This is a combat robot's right side wall, from the nose back to the rear cowl. It takes rams and may dent, but mustn't crack. Limit: 2.0 kg. One a year.

Datum: nose tip, middle plane, hull underside. Outer face in plan (aft, out): (158, 115), (596, 350), (862, 350), then inward at 24° under the cowl's side.

The deck is welded to the top edge. Its underside is 84 mm up at the front and 209 mm up at 483 aft; behind it the wall may rise to 230 mm.

M6 screws from outside:
- front stretch: 24 mm along, 22 and 62 mm up; 306 mm along, 14 mm up;
- side: 640 and 795 aft, 14 mm up;
- under the cowl: 17 mm along, 40 and 136 mm up.

All but the last two find nuts in the frame. Behind those two no spanner reaches.

The weight limit picks the gauge. The wall has about 0.15 m² of surface: 1.8 kg in 1.5 mm steel, 2.4 kg in 2 mm. So it is 1.5 mm S235, which is soft enough to dent rather than crack, and welds easily to the deck.

It is one piece, laser-cut flat, so no seam faces a ram. The corner at 596 mm aft is rolled to a 40 mm radius rather than folded sharp, so a blow there doesn't meet a hard crease.

At the rear a 32 mm lap turns inward under the cowl. It carries two clinch nuts in 8.7 mm holes, so the cowl's screws need no spanner behind. The other holes are 6.6 mm clearance.

The top edge follows the deck's underside up to its end, then climbs to 225 mm and levels off at 230 mm. It is painted after welding.

The part in FreeCAD (millimetres):

```python
"""Right armour. The hull's underside is at z = 20, so each z here is 20 mm more than the height in the brief."""

import math
import FreeCAD as App
import Part
from FreeCAD import Vector

CLEAR = {3: 3.4, 4: 4.5, 5: 5.5, 6: 6.6, 8: 9, 10: 11, 12: 13.5}  # ISO 273 clearance holes
CLINCH_HOLE = 8.7  # for an M6 self-clinching nut
BELLY = 20
NOSE_BASE, HIP, WALL_END, COWL_CREASE = (158, 115), (596, 350), (862, 350), (1022, 278)
SKIN, SKIN_R = 1.5, 2  # steel armour
HIP_R = 40  # the side wall is rolled round the hip
WALL_TOP = 250
WALL_KNEE = (530, 245)  # x, z where the wall's top levels off
DECK_FRONT_Z, DECK_SLOPE, DECK_CAMBER, DECK_END = 112, 22.3, 3, 483
LAP = 32  # side armour under the cowl
SCREW_Z = 34  # the row of screws along the lower edge
BOW_SCREW, SIDE_SCREW = 306, 795  # along the bow wall; x
LAP_SCREWS = [(17, 60), (17, 156)]  # along the cowl, z
BAND_SCREWS = [(24, 42), (24, 82)]  # along the wall, z
STRAP_SCREW = 640


def heading(a, b):
    return math.degrees(math.atan2(b[1] - a[1], b[0] - a[0]))


def wall(a, b):
    """The upright plane from a to b in plan: x along the wall, y up, z into the hull."""
    turn = App.Rotation(Vector(0, 0, 1), heading(a, b)) * App.Rotation(Vector(1, 0, 0), 90)
    return App.Placement(Vector(a[0], a[1], 0), turn)


def under(plane, along):
    """The point of a wall's top edge beneath the sloping deck."""
    rise, fall = math.tan(math.radians(DECK_SLOPE)), math.tan(math.radians(DECK_CAMBER))
    foot = plane.multVec(Vector(along, 0, 0))
    deck = DECK_FRONT_Z + rise * (foot.x - NOSE_BASE[0]) - fall * foot.y
    return along, deck - SKIN * math.sqrt(1 + rise**2 + fall**2)


def polygon(points):
    return Part.Face(Part.makePolygon(points + points[:1]))


def flat(plane, points):
    """A flat of the sheet, from its outline (along, z) on the outer face."""
    face = polygon([Vector(s, z, 0) for s, z in points])
    return face.extrude(Vector(0, 0, SKIN)).transformed(plane.toMatrix())


def bend(plane, along, top, radius, angle):
    """The bend that starts at a distance along a wall and turns into the hull."""
    face = polygon([Vector(along, BELLY, 0), Vector(along, top, 0), Vector(along, top, SKIN), Vector(along, BELLY, SKIN)])
    solid = face.revolve(Vector(along, 0, radius + SKIN), Vector(0, -1, 0), angle)
    return solid.transformed(plane.toMatrix())


def hole(plane, along, z, diameter):
    drill = Part.makeCylinder(diameter / 2, 3 * SKIN, Vector(along, z, -SKIN))
    return drill.transformed(plane.toMatrix())


bow, flank, cowl = wall(NOSE_BASE, HIP), wall(HIP, WALL_END), wall(WALL_END, COWL_CREASE)
bow_length, flank_length = math.dist(NOSE_BASE, HIP), math.dist(HIP, WALL_END)
bow_cos = (HIP[0] - NOSE_BASE[0]) / bow_length
knee = (WALL_KNEE[0] - NOSE_BASE[0]) / bow_cos
deck_end = (DECK_END + 2 - NOSE_BASE[0]) / bow_cos

hip_angle = heading(NOSE_BASE, HIP) - heading(HIP, WALL_END)
lap_angle = heading(HIP, WALL_END) - heading(WALL_END, COWL_CREASE)
hip_setback = (HIP_R + SKIN) * math.tan(math.radians(hip_angle / 2))
lap_setback = (SKIN_R + SKIN) * math.tan(math.radians(lap_angle / 2))

# the hip's top is level with the bow wall's top edge where the bend starts
hip_top = WALL_TOP - hip_setback * (WALL_TOP - WALL_KNEE[1]) / (bow_length - knee)

front = flat(bow, [
    (0, BELLY),
    (bow_length - hip_setback, BELLY),
    (bow_length - hip_setback, hip_top),
    (knee, WALL_KNEE[1]),
    under(bow, deck_end),
    under(bow, 0),
])
hip = bend(bow, bow_length - hip_setback, hip_top, HIP_R, hip_angle)
side = flat(flank, [
    (hip_setback, BELLY),
    (flank_length - lap_setback, BELLY),
    (flank_length - lap_setback, WALL_TOP),
    (hip_setback, hip_top),
])
end = bend(flank, flank_length - lap_setback, WALL_TOP, SKIN_R, lap_angle)
lap = flat(cowl, [(lap_setback, BELLY), (LAP, BELLY), (LAP, WALL_TOP), (lap_setback, WALL_TOP)])

armour = front.multiFuse([hip, side, end, lap]).removeSplitter()

holes = [hole(bow, s, z, CLEAR[6]) for s, z in BAND_SCREWS + [(BOW_SCREW, SCREW_Z)]]
holes += [hole(flank, x - HIP[0], SCREW_Z, CLEAR[6]) for x in (SIDE_SCREW, STRAP_SCREW)]
holes += [hole(cowl, s, z, CLINCH_HOLE) for s, z in LAP_SCREWS]

result = armour.cut(Part.makeCompound(holes))
Part.show(result)
```
